Inside a lamp's shade, one part must tie the swivel, the shade wall and the bulb holder together. Datum: the swivel's axis, which crosses the shade's axis at right angles, and this part's face toward the wall, 29.1 mm from the shade's axis.

- Shade neck: inside radius 33.3 mm; its closed end is 47.8 mm from the swivel's axis.
- Swivel housing: 12 mm thread with a flat 5 mm from centre, clamped between a 14 mm flange and a nut. It must not turn.
- Two weld nuts, 7 mm across with 4.5 mm pilots 1 mm long, 12 mm each side of the swivel along the shade.
- Bulb holder: on a 10 mm threaded tube along the shade's axis, seated 22 mm from the swivel toward the closed end and facing the mouth. Behind the seat go a 15 mm washer and a nut, 14 across flats.
- Fitting a bulb pushes 20 N along the shade's axis.
- Hidden, warm, dry; 5,000 a year.

Two faces at right angles suggest an L from one strip: 1.9 mm DC01 steel, laser cut, bent once with a 1.5 mm inside radius, and zinc plated after the nuts are welded on.

The strip is 24 mm wide. At the face near the wall its edges are then 31.5 mm from the shade's axis, inside the 33.3 mm neck. The swivel's hole is D-shaped, 12.2 mm across with its flat 5.1 mm from centre, so the housing cannot turn. Holes of 4.6 mm locate the weld nuts' pilots.

The arm ends 9 mm past the holder's axis, enough to back the nut's corners at 8.1 mm. Its hole is 10.3 mm.

The bulb push acts about 28 mm from the leg's mid-plane: 20 × 28 = 560 N mm. At the nearer weld nut's hole, where 19.4 mm of width remains, that is about 48 MPa, well within mild sheet.

The model, in CadQuery:

```python
"""Holder bracket."""

from math import sqrt
import cadquery as cq

WALL = 1.21  # the shade's wall before spinning, which thins it a little
NECK_D = 69
JOINT_AT = 49
SCREW_OFF = 12  # each side of the joint
LAMP_HOLE = 10.3
HOLDER_AT = 27
JOINT_THREAD = 12
BODY_FLAT = 5
STRIP_T, STRIP_W, STRIP_R, BEND_R = 1.9, 24, 5, 1.5
LEG_END, ARM_END, BODY_PLAY = 17, 9, 0.1
SPACER_D, SPACER_H = 7, 4  # weld nuts that bear on the shade's round wall; their height sets this part's face 29.1 mm from the shade's axis
SPACER_HOLE = 4.6
INNER_R = NECK_D / 2 - WALL
ARM_X, ARM_REACH = JOINT_AT - HOLDER_AT, sqrt(INNER_R**2 - (SPACER_D / 2) ** 2) - SPACER_H

outer, tip = ARM_X + STRIP_T, -ARM_REACH - ARM_END
bend_outer = BEND_R + STRIP_T
bracket = (
    cq.Workplane("XZ")
    .moveTo(-LEG_END, 0)
    .lineTo(-LEG_END, -STRIP_T)
    .lineTo(ARM_X - BEND_R, -STRIP_T)
    .tangentArcPoint((ARM_X, -STRIP_T - BEND_R), relative=False)
    .lineTo(ARM_X, tip)
    .lineTo(outer, tip)
    .lineTo(outer, -bend_outer)
    .tangentArcPoint((outer - bend_outer, 0), relative=False)
    .close()
    .extrude(STRIP_W / 2, both=True)
    .edges("(|Z and <X) or (|X and <Z)")
    .fillet(STRIP_R)
)

# joint hole with its flat, and the screw holes
hole_r, flat_y = JOINT_THREAD / 2 + BODY_PLAY, BODY_FLAT + BODY_PLAY
flat_x = sqrt(hole_r**2 - flat_y**2)
joint_hole = (
    cq.Workplane("XY")
    .moveTo(-flat_x, flat_y)
    .threePointArc((0, -hole_r), (flat_x, flat_y))
    .close()
    .extrude(-STRIP_T)
)
screw_holes = (
    cq.Workplane("XY")
    .pushPoints([(-SCREW_OFF, 0), (SCREW_OFF, 0)])
    .circle(SPACER_HOLE / 2)
    .extrude(-STRIP_T)
)
lamp_hole = (
    cq.Workplane("YZ", origin=(ARM_X, 0, -ARM_REACH))
    .circle(LAMP_HOLE / 2)
    .extrude(STRIP_T)
)

result = bracket.cut(joint_hole).cut(screw_holes).cut(lamp_hole)
```
